A driverless truck throws a blue spot on the floor on each side to warn people. The lamps sit high on the mast and need a fixed aim.
- Mounting wall: upright, 150 mm from the truck's centreline, about 2,060 mm above the floor.
- It has two M5 threads, 24 mm apart on a level line. The lamp's lead enters the wall through a grommet 15 mm across, 62 mm above that line.
- The spot must fall about 1 m beside the flank, which is 530 mm from the centreline.
- Lamp: 150 g, with a head 64 mm across and an M16 stem 12 mm long. Its nut is 2.8 mm high.
- The aim must survive vibration and need no adjusting.
- 400 a year.

The lamp ends up about 185 mm from the centreline and 2,080 mm high. Looking 56° down, it meets the floor 2,080/tan 56° = 1,400 mm further out, which is 1.06 m beside the flank. I fold that angle into the sheet, so nothing can slip.

The bracket is 4 mm S235, 50 mm wide, laser-cut with its holes and bent once. A foot of 30 mm lies on the wall with two 5.5 mm holes, 18 mm below the bend. The face leans out by 56° and has a 16.5 mm hole, 38 mm from the bend, so the rim of the 64 mm head starts 6 mm above it.

Sheet and nut take 6.8 of the stem's 12 mm. The sheet ends 36 mm above the bend, just below the grommet, so the lead can pass over it into the wall.

CAD program (CadQuery, mm):

```python
"""Spot bracket."""

import math
import cadquery as cq

SIDES = (-1, 1)
CLEARANCE = {3: 3.4, 4: 4.5, 5: 5.5, 6: 6.6, 8: 9, 10: 11, 12: 13.5, 16: 17.5, 20: 22}
STEM_HOLE = 16.5
BOX_T = 4
SPOT_DIP = 56
BRACKET_W, BRACKET_FOOT, BRACKET_OUT, BRACKET_SCREWS = 50, 30, 38, [(s * 12, -18) for s in SIDES]  # from the bend


def on_bracket(dip, out=BRACKET_OUT):
    """A place on a lamp bracket's face, seen from its bend on the wall: y runs up, z away from the wall."""
    return cq.Location((0, 0, BOX_T), (dip, 0, 0)) * cq.Location((0, out, 0))


dip = SPOT_DIP

t, tip = BOX_T, on_bracket(dip, BRACKET_OUT + 20)
back, face = ((tip * cq.Location((0, 0, z))).toTuple()[0][1:] for z in (-t, 0))
bend = t * math.tan(math.radians(dip / 2))

bracket = (
    cq.Workplane("YZ")
    .workplane(offset=-BRACKET_W / 2)
    .polyline([(-BRACKET_FOOT, 0), (bend, 0), back, face, (0, t), (-BRACKET_FOOT, t)])
    .close()
    .extrude(BRACKET_W)
)
bracket = bracket.edges(cq.selectors.NearestToPointSelector((0, bend, 0))).fillet(2 * t)
bracket = bracket.edges(cq.selectors.NearestToPointSelector((0, 0, t))).fillet(t)

screws = cq.Workplane("XY").pushPoints(BRACKET_SCREWS).circle(CLEARANCE[5] / 2).extrude(t)
stem = cq.Workplane(cq.Plane(on_bracket(dip))).circle(STEM_HOLE / 2).extrude(1.5 * t, both=True)

result = bracket.cut(screws).cut(stem)
```
